We need the lower half of a drone's slide-in battery, 20,000 a year. Measure from the middle of the pack's front edge, at rail height: x sideways, y rearward, z up. The pack slides on rails at x ±22 in a tunnel 61.2 mm wide inside at the rails and 60.3 mm at its roof, 42.3 mm up. The tunnel's 1.4 mm side walls have slots from y 107.9 to 112.4, up to z 14, and end at y 125.4 below that height; the aircraft's flanks stand at x ±35.9 and its tail at y 139.4. From z 3.3 to 18.8 both are cut back to y 132.4, open to the rear, so that fingers reach the latches. The case holds a cell stack with board, 56 x 126 x 38 mm, and a lid closes it from z 27.8. Its back takes an 8 mm push button and a gas vent under an 8 mm patch. It must lock itself in the slots against 17 N rearward, and release by hand without tools. Rain reaches it.

The case has to guide, enclose and lock the pack, so I mould the latches in one piece with it. Flame-retardant PC-ABS suits a cell housing and bends enough for a latch. The body is 60 mm wide at the lid, 0.3 mm clear of the tunnel on each side, with 1.1 mm walls that leave 57.8 mm for the 56 mm cells.

Each latch is a rocker outside the tunnel wall, carried by a 1 mm web at y 129.4, just behind the wall's end. Its hook drops about 1.2 mm into the slot. Pressing the tail turns it 5.5° and lifts the hook 17 x sin 5.5° = 1.6 mm. The web then strains by about 1 x 0.096 / (2 x 3) = 1.6%. A pad under the tail stops it at about 8°, which limits the strain of a hard pinch to 2.3%.

Small ribs inside rise 1.2 mm above the rim and line up the lid for welding. Slides form the latches' tops, and pins the two holes in the back.

The model, in CadQuery:

```python
"""Battery case. The brief's datum, the middle of the pack's front edge at rail height, lies at (0, -71.4, 26.2) here."""

from math import atan2, cos, radians, tan
import cadquery as cq

GAP = 0.1  # bond line, and play between mouldings
CATCH_Y, CATCH_X, CATCH_SLOT = 41, 30.7, 4.5  # the hooks' faces and tips; the slots in the tunnel that they drop into
BATTERY_HALF, BATTERY_WALL = 30, 1.1
BATTERY_SPAN, BATTERY_Z = (-71.4, 68), (26.2, 54)  # z of the bottom and the seam
LATCH_X = (32.8, 34.2)
LATCH_Z = (30, 39.8)
LATCH_WEB = 58
LATCH_WEB_T, LATCH_PAD = 1, (30.8, 64.2, 65.4)  # x, y from and to of the pad that stops a pinched tail at 8 degrees
PACK_VENT = (10, 35, 3)
BUTTON_D, BUTTON_Z = 8, 46


def slope(angle):
    return tan(radians(angle))


def oblong(u0, u1, v0, v1, r=0):
    return [(u0, v0, r), (u1, v0, r), (u1, v1, r), (u0, v1, r)]


def outline(corners, z, inset=0):
    """A wire at height z through corners (u, v, radius), anticlockwise, moved inward by inset."""
    points, bends = [cq.Vector(u, v) for u, v, _ in corners], []
    for k, (_, _, r) in enumerate(corners):
        a, b = (points[k] - points[k - 1]).normalized(), (points[(k + 1) % len(points)] - points[k]).normalized()
        turn = atan2(a.cross(b).z, a.dot(b))
        inward = cq.Vector(-a.y - b.y, a.x + b.x).normalized()
        corner, hand = points[k] + inward * (inset / cos(turn / 2)), 1 if turn > 0 else -1
        r = r and max(r - hand * inset, 0.3)
        leg = r * tan(abs(turn) / 2)
        bends.append((corner - a * leg, corner + inward * (hand * r * (1 / cos(turn / 2) - 1)), corner + b * leg, r))
    first = bends[0][0]
    path = cq.Workplane("XY", origin=(0, 0, z)).moveTo(first.x, first.y)
    for (_, middle, end, r), (following, *_) in zip(bends, bends[1:] + bends[:1]):
        if r:
            path = path.threePointArc((middle.x, middle.y), (end.x, end.y))
        path = path.lineTo(following.x, following.y)
    return path.close().val()


def prism(corners, start, end, draft, inset=0):
    """An outline drawn from start to end along z; with draft it narrows on the way."""
    wires = [outline(corners, start, inset), outline(corners, end, inset + abs(end - start) * slope(draft))]
    return cq.Workplane(obj=cq.Solid.makeLoft(wires, True))


def block(x0, x1, y0, y1, z0, z1):
    return cq.Workplane("XY").box(x1 - x0, y1 - y0, z1 - z0, centered=False).translate((x0, y0, z0))


def battery_half(inset=0):
    """The case from its seam to the bottom."""
    bottom, seam = BATTERY_Z
    corners = oblong(-BATTERY_HALF, BATTERY_HALF, *BATTERY_SPAN, 2.6)
    return prism(corners, seam, bottom + inset, 0.6, inset).edges("<Z").fillet(1.6 - inset)


def lid_guides():
    """On the inside of the case's left and end walls, at the seam; x points out through the wall."""
    (front, rear), seam, w = BATTERY_SPAN, BATTERY_Z[1], BATTERY_WALL
    return [
        *(cq.Location((BATTERY_HALF - w, y, seam)) for y in (front + 4.5, rear - 4.5)),
        cq.Location((17, front + w, seam), (0, 0, 1), -90),
        cq.Location((17, rear - w, seam), (0, 0, 1), 90),
    ]


def lid_guide():
    """A rib whose tip lines the lid up for welding."""
    floor = BATTERY_Z[0] + BATTERY_WALL - 0.3 - BATTERY_Z[1]
    return (
        prism(oblong(-1.9, 0.3, -0.55, 0.55), 1.2, floor, -0.5)
        .cut(block(-GAP, 1, -1, 1, -0.2, 2))
        .cut(block(0.2, 1, -1, 1, floor, 0))
    )


def stern_holes():
    """In the pack's back: x, z and bore for the button and the gas vent."""
    return [(0, BUTTON_Z, BUTTON_D + GAP), PACK_VENT]


(inner, outer), (low, high) = LATCH_X, LATCH_Z
tip, face, web = CATCH_Y - CATCH_SLOT + 0.6, CATCH_Y - GAP / 2 - (high - low) * slope(0.5), LATCH_WEB_T / 2
stop, stop_from, stop_to = LATCH_PAD
latch = [(inner - 0.2, tip, 0), (outer - 0.5, tip, 0), (outer, LATCH_WEB, 0), (outer, 62, 0), (outer + 0.8, 62.8, 0), (outer + 0.8, 67.5, 0), (inner, 67.5, 0),
         (inner, stop_to, 0), (stop, stop_to, 0), (stop, stop_from, 0), (inner, stop_from, 0), (inner, LATCH_WEB + web, 0.4), (BATTERY_HALF - 0.3, LATCH_WEB + web, 0.5), (BATTERY_HALF - 0.8, LATCH_WEB + 3 * web, 0),
         (BATTERY_HALF - 0.8, LATCH_WEB - 3 * web, 0), (BATTERY_HALF - 0.3, LATCH_WEB - web, 0.5), (inner, LATCH_WEB - web, 0.4), (inner - 0.3, face, 0), (CATCH_X, face, 0), (CATCH_X, face - 0.9, 0)]
rocker = prism(latch, low, high, -0.5)  # a press on the tail lifts the hook
case = battery_half().union(rocker).union(rocker.mirror("YZ")).cut(battery_half(BATTERY_WALL))

guide = lid_guide().val()
for place in lid_guides():
    rib = cq.Workplane(obj=guide.moved(place))
    case = case.union(rib).union(rib.mirror("YZ"))

for x, z, d in stern_holes():
    case = case.cut(cq.Workplane("XZ", origin=(x, BATTERY_SPAN[1] - 3, z)).circle(d / 2).extrude(-6))

result = case
```
